- Housing of a spring cylinder that balances a robot's arm; it swings on two trunnions.
- Datum: trunnion axis; x along the barrel to the rear.
- Trunnions: closed needle cups, 32 across and 18 long, outer ends 106 from the middle. The yoke's inner faces are 216 apart.
- Front cover on x = -160: spigot 164, flange 194, eight M6 on 179.
- Rear cap on x = 222: spigot 47, three M4 on 67.
- Inside: springs 158 across; a 160 piston that travels back to x = 196, its 24 mm screw head to 202.
- The springs push the cover outward with up to 6.8 kN; a crash makes it 70 kN.
- Fitters must be able to relieve the rod's pull without opening the front.
- Dusty air. 300 a year.

In a crash 35 kN enters at each trunnion, as a shock. Grey iron could crack there, so the barrel is cast in ductile iron. Its 8 mm wall has 4,675 mm² of section: 70,000 / 4,675 = 15 MPa on average. The load is densest beside each trunnion's bore, where the boss leaves two strips of 10 x 17 mm: 35,000 / 340 = 103 MPa. Common ductile iron yields at about 250 MPa, so it holds.

A core forms the inside, 178 across, which stays as cast and leaves the piston 9 mm all round. The mouth is bored to 164, so the piston still passes through it.

The trunnion bosses reach 106 mm out and leave 2 mm to each side of the yoke. Their bores break through into the barrel, which gives the cups their full length; their closed ends keep the grease in.

Two M12 threads go through the rear end at 62 mm radius. Screws in them push the piston forward and take the pull off the rod. In service M12 set screws, 12 mm long, plug them against dust. The M6 threads for the cover are 15 mm deep, as they carry the springs. An eye with a 10 mm hole stands on top.

The model, in CadQuery:

```python
"""Balancer barrel."""

import math
import cadquery as cq

DRAFT = 1.2
STOCK = 3
LEAD_IN = 0.8
PITCH = {4: 0.7, 6: 1}
TAP_DRILL = {4: 3.3, 6: 5}
NEEDLE_SEAT = 32 - 0.04  # drawn 0.04 under the cup; bore it to N6, 31.972 to 31.988, as a drawn cup takes its size from its seat
CAP_SPIGOT, CAP_SCREWS_R = 47, 33.5
BARREL_R, BARREL_WALL, BARREL_FRONT, BARREL_REAR, BARREL_MOUTH, BARREL_LIP = 97, 8, -160, 222, 164, 24
BARREL_BOSS, BARREL_LUG = (26, 106), (14, 108, 10)
JACK_THREAD, JACK_HOLES_R = 12, 62  # two screws put in here push the piston and take the springs' pull off the rod
COVER_SCREWS_R = 89.5

BARREL_MOUTH_FACE = cq.Plane((BARREL_FRONT, 0, 0), (0, 1, 0), (-1, 0, 0))
BARREL_CAP_FACE = cq.Plane((BARREL_REAR, 0, 0), (0, 1, 0), (1, 0, 0))


def spun(profile):
    """A profile of (radius, z) turned about z."""
    return cq.Workplane("XZ").polyline(profile).close().revolve(360, (0, 0, 0), (0, 1, 0)).val()


def bore(plane, d, depth):
    """The room of a bore with a lead-in, sunk from a plane."""
    r = d / 2
    return spun([(0, -depth), (r, -depth), (r, -LEAD_IN), (r + LEAD_IN, 0), (r + LEAD_IN, 0.5), (0, 0.5)]).moved(plane.location)


def tapped(size, thread):
    """The room of a blind tapped hole, down from z = 0."""
    r, depth = TAP_DRILL[size] / 2, thread + 2 * PITCH[size]
    tip = depth + r * math.tan(math.radians(31))
    return spun([(0, -tip), (r, -depth), (r, -thread), (size / 2, -thread), (size / 2, 0.5), (0, 0.5)])


def lug_outline(z):
    """The lug's section at z, with draft from z = 0."""
    lug_r, lug_at, _ = BARREL_LUG
    half, base = 36, BARREL_R - 5
    inset = abs(z) * math.tan(math.radians(3))
    # the flanks run from the base's corners, tangent to the round end
    a = math.atan2(base - lug_at, half) + math.acos(lug_r / math.hypot(half, base - lug_at))
    r, y = lug_r - inset, base + inset
    x = (r - (y - lug_at) * math.sin(a)) / math.cos(a)
    tx, ty = r * math.cos(a), lug_at + r * math.sin(a)
    return (
        cq.Workplane("XY", origin=(0, 0, z))
        .moveTo(-x, y)
        .lineTo(x, y)
        .lineTo(tx, ty)
        .threePointArc((0, lug_at + r), (-tx, ty))
        .close()
        .val()
    )


# body
barrel = (
    cq.Workplane("XY")
    .polyline([
        (BARREL_FRONT, 0), (BARREL_FRONT, BARREL_R), (BARREL_REAR - 3, BARREL_R),
        (BARREL_REAR - 1, 42), (BARREL_REAR, 41.75), (BARREL_REAR, 0),
    ])
    .close()
    .revolve(360, (0, 0, 0), (1, 0, 0))
)
barrel = barrel.edges("%CIRCLE").edges(cq.selectors.RadiusNthSelector(-1)).edges(">X").fillet(9)

# pivot bosses, with draft from the parting
boss_r, side = BARREL_BOSS[0] + 2, BARREL_BOSS[1]
boss_end = boss_r - side * math.tan(math.radians(DRAFT))
barrel = barrel.union(cq.Workplane(obj=spun([(0, -side), (boss_end, -side), (boss_r, 0), (boss_end, side), (0, side)])))

# lug
lug_thick = BARREL_LUG[2]
lug = cq.Solid.makeLoft([lug_outline(z) for z in (-lug_thick / 2, 0, lug_thick / 2)], True)
barrel = barrel.union(cq.Workplane(obj=lug))

# cored room
mouth, inner, small, end = BARREL_MOUTH / 2 - STOCK, BARREL_R - BARREL_WALL, CAP_SPIGOT / 2 - STOCK, BARREL_REAR - 17
room = (
    cq.Workplane("XY")
    .polyline([
        (BARREL_FRONT - 5, 0), (BARREL_FRONT - 5, mouth), (BARREL_FRONT + BARREL_LIP, mouth),
        (BARREL_FRONT + BARREL_LIP + 20, inner), (end - 4, inner), (end + 4, inner - 8),
        (end + 4, 48), (end, 42), (end, small), (BARREL_REAR + 5, small), (BARREL_REAR + 5, 0),
    ])
    .close()
    .revolve(360, (0, 0, 0), (1, 0, 0))
)
barrel = barrel.cut(room)

# bores
barrel = barrel.cut(cq.Workplane(obj=bore(BARREL_MOUTH_FACE, BARREL_MOUTH, BARREL_LIP + 7)))
barrel = barrel.cut(cq.Workplane(obj=bore(BARREL_CAP_FACE, CAP_SPIGOT, 18)))
for v in (1, -1):
    boss_face = cq.Plane((0, 0, v * side), (1, 0, 0), (0, 0, v))
    barrel = barrel.cut(cq.Workplane(obj=bore(boss_face, NEEDLE_SEAT, side - BARREL_R + BARREL_WALL + 3)))

# holes
cover_screw, cap_screw = tapped(6, 15), tapped(4, 10)
cover_holes = (
    cq.Workplane(BARREL_MOUTH_FACE)
    .polarArray(COVER_SCREWS_R, 22.5, 360, 8)
    .eachpoint(lambda loc: cover_screw.moved(loc), True)
)
cap_holes = (
    cq.Workplane(BARREL_CAP_FACE)
    .polarArray(CAP_SCREWS_R, 90, 360, 3)
    .eachpoint(lambda loc: cap_screw.moved(loc), True)
)
lug_hole = cq.Workplane("XY").center(0, BARREL_LUG[1]).circle(5).extrude(lug_thick / 2 + 1, both=True)
jack_holes = (
    cq.Workplane("YZ", origin=(BARREL_REAR - 1, 0, 0))
    .pushPoints([(JACK_HOLES_R, 0), (-JACK_HOLES_R, 0)])
    .circle(JACK_THREAD / 2)
    .extrude(-16)
)
barrel = barrel.cut(cover_holes).cut(cap_holes).cut(lug_hole).cut(jack_holes)

result = barrel
```
